Design the driven end of a scrubbing brush under a pool robot, 30,000 a year, joining brush tube, bearing and gear. With distances from the robot's middle plane along the brush's axis, the 32 mm tube ends at 138 mm, bored to 26 mm for 19 mm and notched twice, 6 mm wide and 8 mm long; a fixed bearing spans 140.9 to 164.6 mm, its bore narrowing from 16.35 to 15.85 mm. The gear sits from 165.3 to 188 mm, has a hexagon socket that narrows from 11.45 to 11.0 mm across flats and ends at 185.5 mm, and a 4.6 mm hole through its end wall, by which it must be held endwise. It turns at up to 104 rpm in chlorinated water, and a jammed brush draws 3 N m through it.

Three jobs lie in line, so one acetal moulding steps down from tube to gear. Acetal runs in the bearing on water alone.

Inside the tube is a spigot with eight ribs, a touch tight, and two keys that take the torque. A 36 mm flange, 2.5 mm thick, stops against the tube's end and leaves 0.4 mm to the bearing. The journal starts at 16 mm and tapers by 0.5 mm, as the bearing's bore does, so mould draft costs no extra play. It is cored out to a wall of about 2.7 mm.

An 11 mm hexagon drives the gear. At its root, cored to about 5.4 mm, 3 N m gives some 12 MPa in shear. The hexagon ends level with the socket's floor, and its tip has a cored hole for a 4.2 mm thread-forming screw, whose head holds the gear on.

CAD program (CadQuery, mm):

```python
"""Active brush hub."""

import math
import cadquery as cq

WALL = 2.5  # usual moulded wall
DRAFT = 0.6  # least draft, degrees
PILOT_L = 3.3
BITE = 12.5  # length of a pilot that is cored wider behind the thread
WHEEL_IN = 165
KEY_W, KEY_L = 6, 8  # notch in a tube's end
BRUSH_TUBE_D = 32
BRUSH_OUT = 138
BRUSH_SEAT = 26
BRUSH_SEAT_L = 19
BRUSH_JOURNAL, BRUSH_HEX, BRUSH_HUB_OUT = 16, 11, 185.5


def slope(angle):
    return math.tan(math.radians(angle))


def turned(profile):
    """A profile of (r, z) corners, revolved."""
    return cq.Workplane("XZ").polyline(profile).close().revolve(360, (0, 0), (0, 1))


def boss(d, z0, z1, lead=0):
    """A round boss of diameter d at z0, narrowing to z1, where lead is a chamfer."""
    r = d / 2 - (z1 - z0) * slope(DRAFT)
    end = [(r, z1 - lead), (r - lead, z1)] if lead else [(r, z1)]
    return turned([(0, z0), (d / 2, z0), *end, (0, z1)])


def hole(d, z0, z1, draft=0, lead=0):
    """The core of a hole of diameter d at its mouth z0, narrowing to z1, with a lead-in."""
    r, way = d / 2 - abs(z1 - z0) * slope(draft), math.copysign(lead, z1 - z0)
    mouth = [(d / 2 + lead, z0), (d / 2, z0 + way)] if lead else [(d / 2, z0)]
    return turned([(0, z0), *mouth, (r, z1), (0, z1)])


def pilot(d, z0, z1):
    """Cored hole for a thread-forming screw: drafted, with a lead-in, and of size d where the thread bites."""
    return hole(d + 0.15, z0, z1, DRAFT, 0.3)


def spigot(bore, z0, z1):
    """A hollow spigot with eight straight ribs, 0.09 tight in the tube's bored seat, and two keys for its notches"""
    way = math.copysign(1, z1 - z0)
    body = turned([(bore / 2 - 3.1, z0), (bore / 2 - 0.6, z0), (bore / 2 - 0.85, z1), (bore / 2 - 2.85, z1)])

    def section(crest, flat, half):
        root, tip = bore / 2 - 1.4, bore / 2 + crest
        return [(root, -half), (tip, -flat), (tip, flat), (root, half)]

    rib = (
        cq.Workplane("XY", origin=(0, 0, z0))
        .polyline(section(0.045, 0.32, 1.5)).close()
        .workplane(offset=z1 - 3 * way - z0)
        .polyline(section(0.045, 0.05, 1.23)).close()
        .workplane(offset=2 * way)
        .polyline(section(-0.9, 0.05, 0.46)).close()
        .loft(ruled=True)
    )
    for k in range(8):
        body = body.union(rib.rotate((0, 0, 0), (0, 0, 1), 22.5 + 45 * k))

    length, width, height = 3.2, KEY_W - 0.3, KEY_L - 0.5
    narrowing = 2 * height * slope(DRAFT)
    key = (
        cq.Workplane("XY", origin=(bore / 2 + 0.2, 0, z0))
        .rect(length, width)
        .workplane(offset=way * height)
        .rect(length - narrowing, width - narrowing)
        .loft(ruled=True)
    )
    for k in range(2):
        body = body.union(key.rotate((0, 0, 0), (0, 0, 1), 180 * k))
    return body


hex_l = BRUSH_HUB_OUT - (WHEEL_IN - 1)
hexagon = (
    cq.Workplane("XY", origin=(0, 0, WHEEL_IN - 1))
    .polygon(6, 2 * BRUSH_HEX / math.sqrt(3))
    .workplane(offset=hex_l)
    .polygon(6, 2 * (BRUSH_HEX - 2 * hex_l * slope(DRAFT)) / math.sqrt(3))
    .loft(ruled=True)
)

result = (
    boss(BRUSH_TUBE_D + 4, BRUSH_OUT, BRUSH_OUT + WALL)
    .union(spigot(BRUSH_SEAT, BRUSH_OUT, BRUSH_OUT - BRUSH_SEAT_L + 1))
    .union(boss(BRUSH_JOURNAL, BRUSH_OUT + 1, WHEEL_IN, lead=0.6))
    .cut(hole(BRUSH_JOURNAL - 5.5, BRUSH_OUT, WHEEL_IN - WALL, DRAFT))  # leaves an end wall to carry the hexagon; the tube floods through the brush's other, undriven end
    .union(hexagon)
    .cut(hole(5.4, WHEEL_IN - WALL, BRUSH_HUB_OUT - BITE, 1))
    .cut(pilot(PILOT_L, BRUSH_HUB_OUT, WHEEL_IN))
)
```
